Inside the drone's nose leg, a tube of 18 mm bore, a coil spring pushes down with up to 1030 N. Something has to carry its lower end.

The datum is the fork's pivot pin. This is a 5.95 mm steel pin that crosses the tube through 6 mm holes; the fork rocks on it by about 38°. The spring must end 18 mm above the pin. It is 17.5 mm outside, of 3.5 mm wire. The tube's open end is 9 mm below the pin, near the wheel, so grit and water come from there.

The piece goes in from below and is held by nothing but that pin. There is one leg per aircraft, 100 a year, and nobody will grease it.

The pin already crosses the tube at the right place, so the seat is a plug that hangs on it. It is turned from acetal, which runs dry on a steel pin and does not corrode in the aluminium tube.

At 17.7 mm across it slides into the 18 mm bore with 0.15 mm all round. It is 27 mm long: the top is 18 mm above the pin, where the spring must end, and the bottom is flush with the tube's end, so most grit stays out. Half-millimetre chamfers help it in.

The 6 mm cross hole bears on the pin over the full width. At the spring's greatest force that is 1030 / (6 x 17.7) = 9.7 MPa, modest for acetal. Above the hole 15 mm of solid plastic spreads the load from the spring's wire.

The part in build123d (millimetres):

```python
"""Spring seat."""

from build123d import *

STRUT_Y = 104
STRUT_BORE = 18
STRUT_Z = (131, 436)
PIVOT = (STRUT_Y, 140)
PIN_D = 6
SPRING_SEAT = 158


def rod(d, start, end):
    way = Vector(*end) - Vector(*start)
    return Solid.make_cylinder(d / 2, way.length, Plane(Vector(*start), z_dir=way))


def across(d, z, y=0):
    return rod(d, (-50, y, z), (50, y, z))


low = STRUT_Z[0] - PIVOT[1]
high = SPRING_SEAT - PIVOT[1]

with BuildPart() as part:
    add(rod(STRUT_BORE - 0.3, (0, 0, low), (0, 0, high)))
    chamfer(part.edges().filter_by(GeomType.CIRCLE), 0.5)
    add(across(PIN_D, 0), mode=Mode.SUBTRACT)

result = part.part
```
